The lower front suspension arm of a 3 kg model truck, one a side, 120,000 a year. It swings 20° up and 17° down. Datum: middle of the inner pin, x outward, y rearward.

- Inner pin: 3 mm, along y, through a chassis lug 23.6 mm wide. Its head and a tie bar leave 36 mm for the arm.
- Outer pin: 3 mm, parallel, at x = 71. It carries a block 12.6 mm wide, centred at y = 6.5, with 23 mm for the arm between head and clip.
- Damper: a ball link with a 7 mm wide ball and 9.5 mm eye, centred at (35, -7), on an M3x18 screw along y. Drivers also want a second position 5 mm further out.

A landing puts 87 N upward on the outer pin, and the damper answers with 190 N. Stones, water, cold. We'd like one mould to serve both sides.

One mould serves both sides if the arm is symmetric about its mid-plane, so that it can be turned over. It is therefore parted there and drafted both ways, 8 mm deep. PA6 bends in a crash and comes back.

Forks at both ends straddle their neighbours, with gaps of 24.1 and 13.1 mm. The 3.2 mm pin holes run along y, so side pins in the mould form them.

The damper's ball sits in a slot 7.1 mm wide, and its screw is borne on both sides. It passes a 3.2 mm hole in the front rail and bites 7 mm behind the ball. A raised boss round the two holes gives the head a flat seat.

Bending peaks at the damper: 87 N x 36 mm = 3130 N mm. About 14 mm of material across the arm, 8 deep, gives 149 mm³ and 21 MPa, before the twist from the damper's offset. Windows between the ribs keep sections even and shed weight.

The model, in FreeCAD:

```python
"""Front arm."""

import math

import FreeCAD as App
import Part
from FreeCAD import Vector

DRAFT = 0.7
PILOT = 2.5
CLEAR = 3.2
PIN_HOLE = 3.2
ARM_HALF, FORK, LUG_HALF, OUTER_GAP, OUTER_FORK = 4, 18, 11.8, 13, 11.5
FRONT_ARM = 71
AXLE_BACK = 6.5
FRONT_EYE = 35
FRONT_DAMPER_Y = -7
BALL_W = 7
EYE_SCREW = 7.5

INSET = ARM_HALF * math.tan(math.radians(DRAFT))


def outline_wire(corners, r, z, inset, sharp):
    """A counter-clockwise polygon at height z, rounded by r, then moved inwards by inset."""
    rounds = []
    for i, corner in enumerate(corners):
        p = Vector(*corner, z)
        u = (p - Vector(*corners[i - 1], z)).normalize()
        v = (Vector(*corners[(i + 1) % len(corners)], z) - p).normalize()
        n1, n2 = Vector(-u.y, u.x, 0), Vector(-v.y, v.x, 0)
        miter = (n1 + n2) * (1 / (1 + n1.dot(n2)))
        if corner[0] in sharp:
            rounds.append([p + miter * inset])
        else:
            side = r if u.cross(v).z > 0 else -r
            centre = p + miter * side
            middle = (n1 + n2).normalize()
            rounds.append([centre + n * (inset - side) for n in (n1, middle, n2)])
    edges = []
    for i, points in enumerate(rounds):
        edges.append(Part.LineSegment(rounds[i - 1][-1], points[0]).toShape())
        if len(points) == 3:
            edges.append(Part.Arc(*points).toShape())
    return Part.Wire(edges)


def shape(*corners, r, start=ARM_HALF, end=0, sharp=()):
    """A polygon rounded by r, except at the x values in sharp, and drafted from start to end."""
    return Part.makeLoft(
        [outline_wire(corners, r, start, 0, sharp), outline_wire(corners, r, end, INSET, sharp)],
        True, True,
    )


def oblong(w, h, at, r):
    return shape(*[(at[0] + x * w / 2, at[1] + y * h / 2) for x, y in ((-1, -1), (1, -1), (1, 1), (-1, 1))], r=r)


def slot(x1, x2, r, y1, y2):
    """A round-ended bar from y1 to y2, its ends centred on x1 and x2."""
    a, b = Vector(x1, y1, -r), Vector(x2, y1, -r)
    c, d = Vector(x2, y1, r), Vector(x1, y1, r)
    wire = Part.Wire([
        Part.LineSegment(a, b).toShape(),
        Part.Arc(b, Vector(x2 + r, y1, 0), c).toShape(),
        Part.LineSegment(c, d).toShape(),
        Part.Arc(d, Vector(x1 - r, y1, 0), a).toShape(),
    ])
    return Part.Face(wire).extrude(Vector(0, y2 - y1, 0))


def bore(diameter, x, y1, y2):
    return Part.makeCylinder(diameter / 2, y2 - y1, Vector(x, y1, 0), Vector(0, 1, 0))


outline = shape(
    (-5, -FORK), (8, -FORK), (24, -13.5), (47, -13.5), (62, AXLE_BACK - OUTER_FORK),
    (FRONT_ARM + 5, AXLE_BACK - OUTER_FORK), (FRONT_ARM + 5, AXLE_BACK + OUTER_FORK),
    (56, FORK), (30, FORK + 1.6), (4, FORK), (-5, FORK),
    r=10, start=0, end=ARM_HALF, sharp=(-5, FRONT_ARM + 5),
)
windows = [
    oblong(12, 2 * LUG_HALF + 0.5, (-1, 0), 1),
    oblong(14, OUTER_GAP + 0.1, (FRONT_ARM + 1, AXLE_BACK), 1),
    Part.makeCone(2.5 / 2 - INSET, 2.5 / 2, ARM_HALF, Vector(4.4, -15, 0)),
    oblong(23, BALL_W + 0.1, (FRONT_EYE - 0.5, FRONT_DAMPER_Y), 1),
    shape((7.6, -15.2), (19.8, -10.8), (19.8, -1.6), (7.6, 8.4), r=1),
    shape((4.5, 15), (21, 1.3), (31.9, 1.3), (31.9, 3.6), (39.7, 3.6), (53, 15), r=0.8),
    shape((42, 1.3), (49, 1.3), (49, -9), (62, -1), (62, 15), (58, 15), r=1),
]

# Drafted both ways from a parting in its middle
part = outline
for window in windows:
    part = part.cut(window)
part = part.fuse(part.mirror(Vector(0, 0, 0), Vector(0, 0, 1)))

# Round ends about the pins
end_r = ARM_HALF + 0.02
part = part.common(slot(0, FRONT_ARM, end_r, -2 * FORK, 2 * FORK))

# Pad under the heads of the eye screws
eyes = [FRONT_EYE, FRONT_EYE + 5]
part = part.fuse(slot(eyes[0], eyes[1], 3.3, FRONT_DAMPER_Y - EYE_SCREW, -12))

# Pin holes
for x in (0, FRONT_ARM):
    part = part.cut(bore(PIN_HOLE, x, -2 * FORK, 2 * FORK))

# Eye screws: clearance in front of the damper, pilot behind it
for x in eyes:
    part = part.cut(bore(CLEAR, x, -FORK, FRONT_DAMPER_Y))
    part = part.cut(bore(PILOT, x, FRONT_DAMPER_Y, 6))

result = part.removeSplitter()
Part.show(result)
```
